A spraying drone's rotor hangs on this part, which passes up to 330 N of lift from the rotor cap to the lower of two 6003 bearings (17 × 35 × 10 mm) at up to 3,400 rpm; drive torque goes from magnets to propeller through the cap and bypasses it. With heights from the underside of the lower bearing, the bearings sit at 0 to 10 and 25 to 35 mm, a wave spring that pushes the upper inner ring down with 100 N lies at 35 to 37 mm, and the cap has an 18.00 mm bore from 37 to 49 mm with a 24 mm wide, 3.5 mm deep recess in the propeller hub above it. Below the lower bearing 8 mm are free; the place is damp with spray, and 800 are needed a year.

With no drive torque to carry, strength is not the issue: lift and spring together put 430 N on the 148 mm² round the end thread, 2.9 MPa. Corrosion and fits decide, so I take stainless 303, which turns easily, and grind the seats.

The journal is 16.985 mm, 0.015 mm under the bearings' bore. The upper inner ring can then slide under its spring, and no length tolerance loads the balls. The seat above is 18.06 mm, pressed 0.06 mm tight into the cap. The step up from the journal lets the shaft pass the cap's bore freely before it bites.

A head of 24 mm, 3 mm high, rests on the cap, so lift pulls on a shoulder. At the lower end an M10 thread, 16.5 mm deep, takes a screw and washer that hand the lift to the lower inner ring. A low screw head fits the 8 mm below.

The part in CadQuery (millimetres):

```python
"""Motor shaft. The underside of the lower bearing is at z = 39, and z points up to the propeller."""

from math import radians, tan
import cadquery as cq

BELL_SEAT = 88
SHAFT_D = 17
BEARING_W = 10
BEARINGS_Z = (39, 64)
SHAFT_HEAD_D = 24
SHAFT_HEAD = 3
SHAFT_SEAT_D = 18
SHAFT_FIT, SHAFT_PLAY = 0.06, 0.015  # the ground shaft is pressed into the cap with retaining compound, and slides in its bearings
WAVE_SPRING_H = 2
PITCHES = {3: 0.5, 4: 0.7, 5: 0.8, 6: 1, 8: 1.25, 10: 1.5}


def section(profile):
    """A round piece from half its section, in (radius, height)."""
    return cq.Workplane("XZ").polyline(profile).close().revolve(360, (0, 0), (0, 1))


def tapped(d, depth):
    """A thread of that depth, over three more pitches of drilled hole."""
    step = PITCHES[d]
    r, drill_depth = round(d - step, 1) / 2, round(depth + 3 * step, 1)
    return section([(0, 0), (d / 2, 0), (d / 2, depth), (r, depth), (r, drill_depth), (0, drill_depth + r * tan(radians(31)))])


TOWER_TOP = BEARINGS_Z[1] + BEARING_W
CAP_BOSS_END = TOWER_TOP + WAVE_SPRING_H
SHAFT_BOTTOM, JOURNAL_R, PRESSED_R = BEARINGS_Z[0], (SHAFT_D - SHAFT_PLAY) / 2, (SHAFT_SEAT_D + SHAFT_FIT) / 2
SHAFT_OUTSIDE = [(JOURNAL_R - 0.6, SHAFT_BOTTOM), (JOURNAL_R, SHAFT_BOTTOM + 1), (JOURNAL_R, CAP_BOSS_END), (PRESSED_R, CAP_BOSS_END + 1), (PRESSED_R, BELL_SEAT), (SHAFT_HEAD_D / 2 - 0.02, BELL_SEAT),
                 (SHAFT_HEAD_D / 2 - 0.02, BELL_SEAT + SHAFT_HEAD - 0.5), (SHAFT_HEAD_D / 2 - 0.52, BELL_SEAT + SHAFT_HEAD)]


def make_motor_shaft():
    shaft = section([(0, SHAFT_BOTTOM), *SHAFT_OUTSIDE, (0, BELL_SEAT + SHAFT_HEAD)])
    return shaft.cut(tapped(10, 16.5).translate((0, 0, SHAFT_BOTTOM)))


result = make_motor_shaft()
```
